An inductive safety switch has to see steel while a sliding stop block on a robot's base is near its centre, and lose it when the turret has swung too far. Measured from the bar the block slides on and from mid-travel, the block offers a flat face 28 mm long with two M4 threads at ±7 mm along the slide and 48 mm up. The switch's Ø18 head looks at that face from 8 mm away, also 48 mm up, and its range is 8 mm; normal braking carries the block to 37 mm either way, and the target's edge must reach the head's centre at 39 mm. The place is greasy and sees hard knocks in a crash. We build 1,500 robots a year, each with one.

The switching point sets the length: an edge at 39 mm either side of centre makes the plate 78 mm long. It is 20 mm high and centred on the switch's axis, so it covers the Ø18 head.

Thickness sets the air gap. With 4 mm of steel on the block's face, 4 mm is left to the head, half the switch's range. The plate overhangs the block by 25 mm at each end, and 4 mm is also stiff enough for that.

The screw holes are countersunk to 9 mm, so the heads lie flush and nothing stands out toward the switch. Mild steel is magnetic and cheap. The outline is a laser-cut rectangle with 2 mm corners; the holes are drilled and countersunk in a jig, and zinc plating keeps rust off.

The part in CadQuery (millimetres):

```python
"""Stop flag: x is the height above the bar's axis, y runs along the slide from mid-travel, and z = 0 lies on the block's face."""

import cadquery as cq

CLEARANCE = {3: 3.4, 4: 4.5, 5: 5.5, 6: 6.6, 8: 9, 10: 11, 12: 13.5, 16: 17.5, 20: 22}  # ISO 273, medium

STOP_FLAG, FLAG_SHEET = (38, 58, -39, 39), 4
FLAG_BOLTS = [(48, -7), (48, 7)]

x0, x1, y0, y1 = STOP_FLAG

flag = (
    cq.Workplane("XY")
    .center((x0 + x1) / 2, (y0 + y1) / 2)
    .rect(x1 - x0, y1 - y0)
    .extrude(FLAG_SHEET)
    .edges("|Z")
    .fillet(2)
    .faces(">Z")
    .workplane(origin=(0, 0, 0))
    .pushPoints(FLAG_BOLTS)
    .cskHole(CLEARANCE[4], 9, 90)
)

result = flag
```
